The left ear of a toy elephant flaps through 32° and gets used as a handle: the whole toy, 7 N, may hang from it. Take x outward along the hinge, y up and z forward, from the hinge's root at the head.

- Lever: a hexagon peg, 7.56 mm across flats, from x = 1.35 to 9, with one corner 46° from y toward z. Between x = 5 and 7 it is notched to a 5.4 mm neck; one notch faces rearward, 14° below level. Two lugs, 12.2 mm across, lie from x = 0.15 to 1.35.
- Front root piece: closes the root from x = 0.4 to 32, meeting the ear at z = 0.
- Panel: a dark inlay, 1.3 mm thick, fills the front and follows your shape.
- Head: below the hinge, keep outside x = 12.4 at 9 mm from the axis, 15.7 at 26 mm and 10.3 at 52 mm.

Styling allows 80 mm outward and 80 mm down. Make 60,000 a year.

A large, light, curved shell suits moulded ABS, which also takes cement for the panel and the root piece.

The ear is a dish that opens forward. It reaches 72 mm out and about 75 mm down. The floor is 1.9 mm thick, and a 4 mm rim stiffens the edge and frames the dark panel. The side toward the head is cut to the path that the cheek needs, so the ear clears it at every angle.

At the root the ear holds only the rear half of the hexagon socket. It can therefore be put on the peg from behind, and the front piece then closes the socket. A 1.7 mm rib in the socket lies in the lever's rear notch. When the toy hangs from the ear, this rib passes the 7 N into the lever, so the pull does not rest on cement alone. A round recess, 12.6 mm across, clears the lever's lugs.

The socket is shaped to leave the mould, which opens along z; the rib bars a core pulled along x. A plain hexagon at the lever's angle catches there, because its upper wall leans in by 0.18 mm between z = -0.8 and z = 0. That wall therefore runs out straight, from y = 4.15 at z = -0.8 to y = 4.2 at z = 0. It stands up to 0.27 mm clear of the peg, whose upper flat bears on the front piece instead.

The part in FreeCAD (millimetres):

```python
"""Ear left."""

import math

import FreeCAD as App
import Part
from FreeCAD import Vector

WALL = 1.9
DRAFT = 1.5
EAR_LEAN = 14
EAR_ROWS = [
    (-8, -60, 10, -28, 11, 2.8, 2.2), (1, -69, 10.5, -28, 13.5, 2.8, 2.2), (9, -73.5, 11, -28, 15, 2.8, 2.3),
    (20, -74.5, 11, -28, 16, 2.8, 2.6), (34, -68.5, 9.5, -26, 16, 2.7, 2.8),
    (48, -56, 5.5, -22, 14, 2.5, 2.8), (60, -41, -1, -19, 10.5, 2.3, 2.5), (68, -27, -7.5, -17, 6, 2.2, 2.2), (72, -18, -13, -15.5, 2.5, 2, 2)]
EAR_HORN_SEAT = [(-9, -8.7), (9, -8.1), (18.5, 0.3), (32.3, 5.6), (32.3, 20), (-9, 20)]
EAR_HORN_POCKET = [(12.4, 2.2), (15, 2.2), (15, -0.4), (17.8, 2), (28, 5.8), (28, 20), (2.2, 20), (2.2, 5.6), (12.4, 5.6)]
EAR_INNER_EDGE = [(0.4, 0), (0.4, 8.7), (12.4, 8.7), (16.5, 26, 30), (11, 52, 20), (0.4, 65), (-12, 90), (-12, 0)]
EAR_RIM = 4
EAR_HEX = 7.6
EAR_ARM_DROP = 62
EAR_NOTCH, EAR_NECK = (5, 7), 5.4
EAR_LUG_R = 6.1
EAR_LUG_T = 1.2


def tan(degrees):
    return math.tan(math.radians(degrees))


def polar(r, degrees):
    return r * math.cos(math.radians(degrees)), r * math.sin(math.radians(degrees))


def bisect(values, limit):
    """How many of the rising values are not above the limit."""
    return sum(v <= limit for v in values)


def spline(points, start, end):
    """A cubic curve through points at the parameters 0, 1, 2..., with the derivatives start and end at its ends."""
    last = len(points) - 1
    factors, rests = [0.0], [start]
    for i in range(1, last):
        f = 1 / (4 - factors[-1])
        rests.append(((points[i + 1] - points[i - 1]) * 3 - rests[-1]) * f)
        factors.append(f)
    slopes = [end]
    for f, r in zip(factors[::-1], rests[::-1]):
        slopes.append(r - slopes[-1] * f)
    slopes = slopes[::-1]
    poles = [points[0], points[0] + start * (1 / 3)]
    for i in range(1, last):
        poles.append(points[i] * 2 - points[i + 1] + (slopes[i] * 2 + slopes[i + 1]) * (1 / 3))
    poles += [points[-1] - end * (1 / 3), points[-1]]
    curve = Part.BSplineCurve()
    curve.buildFromPolesMultsKnots(poles, [4] + [1] * (last - 1) + [4], [float(k) for k in range(last + 1)], False, 3)
    return curve.toShape()


def oval(x, low, high, crown, deep, n_low, n_high, lean, tip):
    """Half an oval across X, standing on Z = 0. It leans in by lean and along X by tip: its draft."""
    fine = []
    for k in range(241):
        edge, n = (low, n_low) if k < 120 else (high, n_high)
        rise = math.sin(k * math.pi / 240) ** (2 / n) if k < 240 else 0
        reach = (edge - crown) * (1 - min(lean * deep / abs(edge - crown), 0.5) * rise)
        y = crown + reach * abs(math.cos(k * math.pi / 240)) ** (2 / n)
        fine.append(Vector(x + tip * deep * rise, y, deep * rise))
    run = [0]
    for a, b in zip(fine, fine[1:]):
        run.append(run[-1] + (b - a).Length)
    points = [fine[0]]
    for k in range(1, 16):
        s = run[-1] * k / 16
        i = bisect(run, s) - 1
        points.append(fine[i] + (fine[i + 1] - fine[i]) * ((s - run[i]) / (run[i + 1] - run[i])))
    points.append(fine[-1])
    ways = [Vector(way * tip, lean, way).normalize() * (run[-1] / 16) for way in (1, -1)]
    return spline(points, *ways)


def even(rows, count):
    """Rows at even steps, on curves that pass through the given ones and never overshoot them."""
    steps = [math.hypot(b[0] - a[0], max(abs(b[i] - a[i]) for i in (1, 2, 4))) for a, b in zip(rows, rows[1:])]
    rates = [[(v - u) / h for u, v in zip(a, b)] for a, b, h in zip(rows, rows[1:], steps)]
    slopes = [rates[0], *([2 * p * q / (p + q) if p * q > 0 else 0 for p, q in zip(a, b)] for a, b in zip(rates, rates[1:])), rates[-1]]
    out = []
    for i in range(count):
        s, k = i * sum(steps) / (count - 1), 0
        while k < len(steps) - 1 and s > steps[k]:
            s, k = s - steps[k], k + 1
        t, h = s / steps[k], steps[k]
        out.append([(1 + 2 * t) * (1 - t) ** 2 * a + t * (1 - t) ** 2 * h * p + t * t * (3 - 2 * t) * b + t * t * (t - 1) * h * q
                    for a, b, p, q in zip(rows[k], rows[k + 1], slopes[k], slopes[k + 1])])
    return out


def inset(rows, wall, count):
    """The rows of the surface that lies wall inside the given one."""
    if not wall:
        return even(rows, count)
    fine, first, last, out = even(rows, 600), rows[0][0], rows[-1][0], []
    stations = [r[0] for r in fine]

    def row_at(x):
        k = min(max(bisect(stations, x), 1), len(fine) - 1)
        return [a + (b - a) * (x - stations[k - 1]) / (stations[k] - stations[k - 1]) for a, b in zip(fine[k - 1], fine[k])]

    for row in even(rows, count):
        x = first + wall + (row[0] - first) * (1 - 2 * wall / (last - first))
        near = [(row_at(x + dx), d) for dx, d in (polar(wall, 3 * k) for k in range(61)) if first - 1e-6 <= x + dx <= last + 1e-6]
        low, high, deep = max(r[1] + d for r, d in near), min(r[2] - d for r, d in near), min(r[4] - d for r, d in near)
        crown = low + (high - low) * (row[3] - row[1]) / (row[2] - row[1])
        out.append([x, low, high, crown, max(deep, 0.6), *row[5:]])
    return out


def body(rows, wall=0.0, count=21):
    """A smooth, drafted half body on Z = 0, lofted along X through rows; with wall, the room inside it."""
    edges = [oval(*row, tan(DRAFT), tan(DRAFT) * (1 - 2 * k / (count - 1))) for k, row in enumerate(inset(rows, wall, count))]
    skin = Part.makeLoft([Part.Wire([e]) for e in edges], False, False, False, 8).Faces[0]
    by_height = sorted(skin.Edges, key=lambda e: e.CenterOfMass.z)
    rails, ends = by_height[:2], by_height[2:]
    chords = [Part.makeLine(e.Vertexes[0].Point, e.Vertexes[1].Point) for e in ends]
    faces = [skin, *(Part.Face(Part.Wire([e, c])) for e, c in zip(ends, chords))]
    faces.append(Part.Face(Part.Wire([rails[0], chords[0], rails[1], chords[1]])))
    hull = Part.makeCompound(faces)
    hull.sewShape()
    return Part.makeSolid(hull.Shells[0])


def outline(points, grow=0.0, z=0.0):
    """A closed wire through corners (x, y) or (x, y, radius), grown outward."""
    area = sum(a[0] * b[1] - a[1] * b[0] for a, b in zip(points, [*points[1:], points[0]]))
    points, stops = points if area > 0 else points[::-1], []
    for k, p in enumerate(points):
        a, b, c = (Vector(q[0], q[1], z) for q in (points[k - 1], p, points[(k + 1) % len(points)]))
        u, v = (b - a).normalize(), (c - b).normalize()
        turn = math.atan2(u.cross(v).z, u.dot(v))
        out = Vector(u.y + v.y, -u.x - v.x, 0).normalize()
        b = b + out * (grow / math.cos(turn / 2))
        r = math.copysign(max(p[2] + math.copysign(1, turn) * grow, 0.2), turn) if len(p) > 2 else 0
        stops.append((b - u * (r * math.tan(turn / 2)), b - out * (r / math.cos(turn / 2) - r), b + v * (r * math.tan(turn / 2)), r))
    edges = []
    for (a, b, c, r), after in zip(stops, [*stops[1:], stops[0]]):
        if r:
            edges.append(Part.Arc(a, b, c).toShape())
        edges.append(Part.makeLine(c, after[0]))
    return Part.Wire(edges)


def prism(points, z0, z1, draft=0.0):
    """An outline drawn from z0 to z1, narrowing by the draft."""
    if not draft:
        return Part.Face(outline(points, 0, z0)).extrude(Vector(0, 0, z1 - z0))
    return Part.makeLoft([outline(points, 0, z0), outline(points, -abs(z1 - z0) * tan(draft), z1)], True, True)


def flipped(shape):
    """The same shape on the other side of the parting plane."""
    return shape.mirror(Vector(0, 0, 0), Vector(0, 0, 1))


def both(half):
    return half.fuse(flipped(half)).removeSplitter()


def rectangle(x0, y0, x1, y1):
    return [(x0, y0), (x1, y0), (x1, y1), (x0, y1)]


def hexagon(flats, angle=0):
    return [polar(flats / math.sqrt(3), angle + 60 * k) for k in range(6)]


def along_x(points, x0, x1):
    """A prism along X, its outline drawn in Y and Z."""
    return prism(points, x0, x1).rotated(Vector(0, 0, 0), Vector(1, 1, 1), 120)


def ear_dish(wall):
    """The hollow of an ear, wall further in: the rim is wider than the floor is thick."""
    return flipped(body([(*r[:4], r[4] + EAR_RIM - WALL, *r[5:]) for r in EAR_ROWS], EAR_RIM + wall))


def ear_clearance():
    """What the head takes from the ear as it swings."""
    swept = Part.Face(outline(EAR_INNER_EDGE)).revolve(Vector(0, 0, 0), Vector(1, 0, 0), 360)
    return swept.cut(prism(rectangle(EAR_INNER_EDGE[0][0], 0.6, 30, 30), -30, 30))


def ear_root():
    """The drafted face toward the head, the socket for the lever, with the rib that keeps the ear on it, and room for its lugs."""
    socket = [(*p, 1) for p in hexagon(EAR_HEX, 90 + EAR_ARM_DROP + EAR_LEAN)]
    # The upper wall runs out toward the front, where the hexagon's own would catch in the mould
    socket[3:5] = [(4.125, -1.2, 1), (4.4, 3.2, 1)]
    rib = along_x(rectangle(-6, EAR_NECK / 2 + 0.1, 6, 6), EAR_NOTCH[0] + 0.15, EAR_NOTCH[1] - 0.15)
    rib = rib.rotated(Vector(0, 0, 0), Vector(1, 0, 0), 90 + EAR_ARM_DROP + EAR_LEAN)
    lugs = Part.makeCylinder(EAR_LUG_R + 0.2, EAR_LUG_T + 0.3 + 1, Vector(-1, 0, 0), Vector(1, 0, 0))
    return [both(prism(rectangle(-5, -12, EAR_INNER_EDGE[0][0] + 0.03, 14), 0, 16, -0.7)), along_x(socket, -1, 11).cut(rib), lugs]


def make_ear_left():
    hollow = ear_dish(0).cut(prism(EAR_HORN_SEAT, 1, -20, -1))
    pocket = flipped(body(EAR_ROWS, WALL)).common(prism(EAR_HORN_POCKET, 1, -20, 1))
    ear = flipped(body(EAR_ROWS))
    ear = ear.cut([*hollow.Solids, *pocket.Solids])
    ear = ear.cut([ear_clearance(), *ear_root()])
    return ear.removeSplitter()


result = make_ear_left()
Part.show(result)
```
